This part closes the top of a small screw actuator in a prosthetic ankle and hangs it from a pin. Heights are from the pin's axis. The 8 mm pin turns in a bush, 10 mm outside and 12 mm long, within a frame slot 15.3 mm wide that leaves 12 mm above and in front of the axis. The motor housing, 41 mm across, has its rim at -14.5 and an M38 x 0.75 thread down to -21.5. A thrust bearing, 24 mm across and 5 mm wide, belongs from -20 to -15, its outer ring held here. The 10 mm screw rises through the centre to -7.5, where it must be stopped. The actuator pulls with 4.4 kN and pushes with 2.2 kN. We build 200 a year.

Thread, bearing seat and screw well share one axis, so I turn them from 7075-T6 bar; then the round end is milled flat on two sides and reamed for the bush. Anodising protects the outside.

The eye has a 10 mm radius and is 15 mm wide, with 0.15 mm of play on each side in the slot. Beside the bore 119 mm² remain, so 4.4 kN gives 37 MPa.

Below it, a 2.5 mm flange sits on the housing's rim. The thread has a 1.5 mm relief under the flange, so that the faces close fully. The bearing's outer ring is pressed into a bore 0.012 mm under its size and rests on a shoulder, which takes the push.

An 11 mm well lets the screw rise. Its floor at -7.5 is the stop, and 2.5 mm of metal remain between it and the eye's bore.

The model, in CadQuery:

```python
"""Motor cap."""

import math
import cadquery as cq

SIDES = (1, -1)  # outer (lateral) and inner (medial)


def polar(radius, degrees):
    return (radius * math.cos(math.radians(degrees)), radius * math.sin(math.radians(degrees)))


def leg(hypotenuse, other):
    return math.sqrt(hypotenuse**2 - other**2)


LEAD_IN = 0.4
PIN_D = 8
EYE_W = 7.5
EYE_R = 10
EYE_END = 8.5
MOTOR_R = 20.5
MOTOR_THREAD = 38
CAP_FACE = -12
CAP_SEAT = -14.5
CAP_END = -20
SMALL_BEARING = (7.5, 12, 5)  # thrust bearing 71802: bore radius, outer radius, width
CAP_BORE_R = SMALL_BEARING[1] - 0.006
CAP_RELIEF = 1.5
CAP_ROOT_R = MOTOR_THREAD / 2 - 0.8
CAP_WELL_R = 5.5
CAP_WELL = -7.5
EYE_TIP_R = leg(EYE_R, EYE_END)

piece = (
    cq.Workplane("XZ")
    .moveTo(0, EYE_END)
    .lineTo(EYE_TIP_R, EYE_END)
    .threePointArc(polar(EYE_R, 30), (EYE_R, 0))
    .lineTo(EYE_R, CAP_FACE)
    .lineTo(MOTOR_R - 1.5, CAP_FACE)
    .lineTo(MOTOR_R, CAP_FACE - 1.5)
    .lineTo(MOTOR_R, CAP_SEAT)
    .lineTo(CAP_ROOT_R, CAP_SEAT)
    .lineTo(CAP_ROOT_R, CAP_SEAT - CAP_RELIEF)
    .lineTo(MOTOR_THREAD / 2, CAP_SEAT - CAP_RELIEF)
    .lineTo(MOTOR_THREAD / 2, CAP_END + 0.7)
    .lineTo(MOTOR_THREAD / 2 - 0.7, CAP_END)
    .lineTo(SMALL_BEARING[1] + LEAD_IN, CAP_END)
    .lineTo(CAP_BORE_R, CAP_END + LEAD_IN)
    .lineTo(CAP_BORE_R, CAP_END + SMALL_BEARING[2])
    .lineTo(10.5, CAP_END + SMALL_BEARING[2])
    .lineTo(10.5, CAP_SEAT)
    .lineTo(CAP_WELL_R, CAP_SEAT)
    .lineTo(CAP_WELL_R, CAP_WELL)
    .lineTo(0, CAP_WELL)
    .close()
    .revolve(360, (0, 0), (0, 1))
)

# flat sides of the eye
piece = piece.cut(
    cq.Workplane("XY", origin=(0, 0, CAP_FACE))
    .pushPoints([(0, s * 1.5 * EYE_W) for s in SIDES])
    .rect(4 * EYE_R, EYE_W)
    .extrude(EYE_R - CAP_FACE)
)

# eye hole, countersunk on the outer side
piece = (
    piece.copyWorkplane(cq.Workplane("ZX", origin=(0, EYE_W, 0)))
    .pushPoints([(0, 0)])
    .cskHole(PIN_D + 2, PIN_D + 2.8, 90, depth=2 * EYE_W)
)

result = piece
```
